A welded aluminium frame joins the two halves of a beach crawler, and this member runs across it. Three 30 mm rails meet it square, at its middle and 262 mm to each side, and are notched to fit round it. At each end a spigot is welded on, with its weld root 280 mm from the middle. The worst case has the vehicle perched on two diagonal corners with its full deck load, which bends the member with about 400 N m near the outer rails. The frame isn't heat-treated after welding, so allow 110 MPa there. A gear cover passes 21 mm below the axis. The frame floods with sea water and must drain. Yearly number: 20.

The bending moment at softened metal sets the section. A 6061-T6 tube of 35 mm with 10 mm walls has a section modulus of 4,070 mm³, so 400 N m gives 98 MPa against the 110 allowed. That margin is thin, and a load test should confirm it. With a 4 mm wall the same tube would reach about 147 MPa.

The 35 mm diameter leaves 3.5 mm above the gear cover. The thick wall also gives the end welds a deep joint.

The rails carry the notches, so this piece is only sawn square to 560 mm. Two 6 mm holes in its underside, 131 mm each side of the middle, let water out. They lie midway between the rails, away from the welds.

The model, in FreeCAD:

```python
"""Cross tube."""

import FreeCAD as App
import Part
from FreeCAD import Vector

SIDES = (-1, 1)
TRACK_Y = 455
POD_IN = -110
WELD_VEE = 9  # length of the weld vee on each spigot, between its collar and the tube's square end
CASE_T = 40
COVER_T = 12
COVER_U = POD_IN - CASE_T - COVER_T
CROSS_D = 35
RAIL_Y = 262
CROSS_WALL = 10
SOCKET_Y = TRACK_Y + COVER_U
SPIGOT_COLLAR = 4
DRAIN_D = 6


def blind_hole(d, depth, location):
    """A flat-bottomed hole, down from its location."""
    return Part.makeCylinder(d / 2, depth, location, Vector(0, 0, -1))


CROSS_L = 2 * (SOCKET_Y - SPIGOT_COLLAR - WELD_VEE)

end = Vector(-CROSS_L / 2, 0, 0)
tube = Part.makeCylinder(CROSS_D / 2, CROSS_L, end, Vector(1, 0, 0))
tube = tube.cut(Part.makeCylinder(CROSS_D / 2 - CROSS_WALL, CROSS_L, end, Vector(1, 0, 0)))
for s in SIDES:
    tube = tube.cut(blind_hole(DRAIN_D, CROSS_D, Vector(s * RAIL_Y / 2, 0, 0)))

result = tube
Part.show(result)
```
